- Turning part of a motor's encoder: links the code disc to the motor's shaft at up to 3000 r/min. Datum: front face of the front bearing, with depths counted rearward.
- Shaft: a 1:10 taper, 9 mm across at 2.4 mm ahead of the datum and 12 mm long, with an M4 thread in its end. The encoder must come off again for service.
- Two bearings, bore 15 mm and 5 mm wide, at 0 and 7 mm. Their inner rings are 17.9 mm across. They are bonded on, with a 15 mm circlip ahead of the first.
- Glass disc: bore 12 mm, 1 mm thick, front face at 14 mm. It is shifted under a microscope until it runs true, then glued.
- Ring magnet 12 x 8 x 3 mm, inside the circuit board's 14 mm hole at 17.8 to 19.4 mm.
- 30,000 a year.

Run-out between taper and bearings becomes an angle error, so journal and taper are cut in one chucking. Stainless 303 turns cleanly and needs no coating that would spoil the fits.

The taper centres the hub without play. Its bore runs 1.2 mm past the shaft's end, so an M4 screw through the hub can draw it tight. The hole for that screw is itself an M5 thread: with the M4 screw out, an M5 screw pushes against the shaft and frees the hub.

The journal is 14.98 mm, a slip fit for glue. A 17.5 mm shoulder touches only the inner ring, and the 22 mm flange behind it stands 0.6 mm off the rest of the bearing.

The disc sits on an 11.7 mm step. That 0.3 mm of play is the room for centring it by its tracks. The magnet slips over a nose behind it and clears the board by 1 mm.

The part in FreeCAD (millimetres):

```python
"""Encoder hub. Its axis is z, with +z forward; z = 0 lies 2.2 mm ahead of the front bearing's front face, so a depth d in the brief is z = -2.2 - d.
HOUSING_AT, REAR_AT, ENCODER_AT, TAPER_AT and TAPER_END count from the motor's mounting face instead."""

import FreeCAD as App
import Part
from FreeCAD import Vector

FRONT_T = 18
HOUSING_AT, HOUSING_L = -FRONT_T, 112
REAR_AT = HOUSING_AT - HOUSING_L
WING_SEAT = -7.5
HUB_BEARING = (15, 24, 5, 17.9)  # 6802
GLUE_GAP = 0.02  # the encoder's thin bearings slip onto its hub and into its body, and are bonded there
HUB_WAVE = (20.4, 23.6, 0.25, 2)  # between the outer rings of the encoder's bearings; 2.8 high when free, and 19 N/mm stiff
HUB_CLIP = (14.3, 1, 3.6, 2.2, 1.7, 3.4, 3.3)
TAPER_D, TAPER_AT, TAPER_L, TAPER = 9, -137.6, 12, 0.1  # 1:10, for the encoder's hub
MOUNT_T = 0.3
ENCODER_AT = REAR_AT + WING_SEAT - MOUNT_T
ENCODER_LIP = 2.2
HUB_SHOULDER = -ENCODER_LIP - 2 * HUB_BEARING[2] - HUB_WAVE[3]
HUB_FLANGE_D, HUB_SHOULDER_D, DISC_AT, HUB_END = 22, 17.5, -16.2, -22.2
DISC_BORE = 12
DISC_PLAY = 0.3
JACK_THREAD = 5  # an M5 screw in place of the hub's screw pushes the encoder off its taper
TURN_MAGNET = (12, 8, 3)  # for the turn counter


def section(points):
    """A half section through (radius, z) points, to be revolved."""
    corners = [Vector(r, 0, z) for r, z in points]
    return Part.Face(Part.makePolygon(corners + corners[:1]))


TAPER_END = TAPER_AT - TAPER_L


def taper_r(z):
    return (TAPER_D + TAPER * (z - TAPER_AT)) / 2


def ring(inside, outside, height):
    return Part.makeCylinder(outside / 2, height).cut(Part.makeCylinder(inside / 2, height))


HUB_FRONT, HUB_R, HUB_FLOOR = TAPER_AT - ENCODER_AT, (HUB_BEARING[0] - GLUE_GAP) / 2, TAPER_END - ENCODER_AT - 1.2
HUB_JOURNAL = [(HUB_R - 0.3, HUB_FRONT), (HUB_R, HUB_FRONT - 0.3), (HUB_R, HUB_SHOULDER), (HUB_SHOULDER_D / 2, HUB_SHOULDER), (HUB_SHOULDER_D / 2, HUB_SHOULDER - 0.6),
               (HUB_FLANGE_D / 2, HUB_SHOULDER - 0.6), (HUB_FLANGE_D / 2, DISC_AT)]
TURN_MAGNET_AT, DISC_SEAT_R = HUB_END + TURN_MAGNET[2] + 0.2, (DISC_BORE - DISC_PLAY) / 2
HUB_NOSE = [(TURN_MAGNET[1] / 2 - 0.22, HUB_END), (TURN_MAGNET[1] / 2 - 0.02, HUB_END + 0.2), (TURN_MAGNET[1] / 2 - 0.02, TURN_MAGNET_AT), (DISC_SEAT_R - 0.3, TURN_MAGNET_AT),
            (DISC_SEAT_R, TURN_MAGNET_AT + 0.3), (DISC_SEAT_R, DISC_AT)]
HUB_BORE = [(TAPER_D / 2 + 0.3, HUB_FRONT), (taper_r(TAPER_AT - 0.3), HUB_FRONT - 0.3), (taper_r(ENCODER_AT + HUB_FLOOR), HUB_FLOOR), (JACK_THREAD / 2, HUB_FLOOR), (JACK_THREAD / 2, HUB_END)]

hub = section(HUB_JOURNAL + HUB_NOSE[::-1] + HUB_BORE[::-1]).revolve(Vector(0, 0, 0), Vector(0, 0, 1), 360)
hub = hub.cut(ring(HUB_CLIP[0], HUB_FLANGE_D, HUB_CLIP[1] + 0.1).translated(Vector(0, 0, -ENCODER_LIP)))

result = hub
Part.show(result)
```
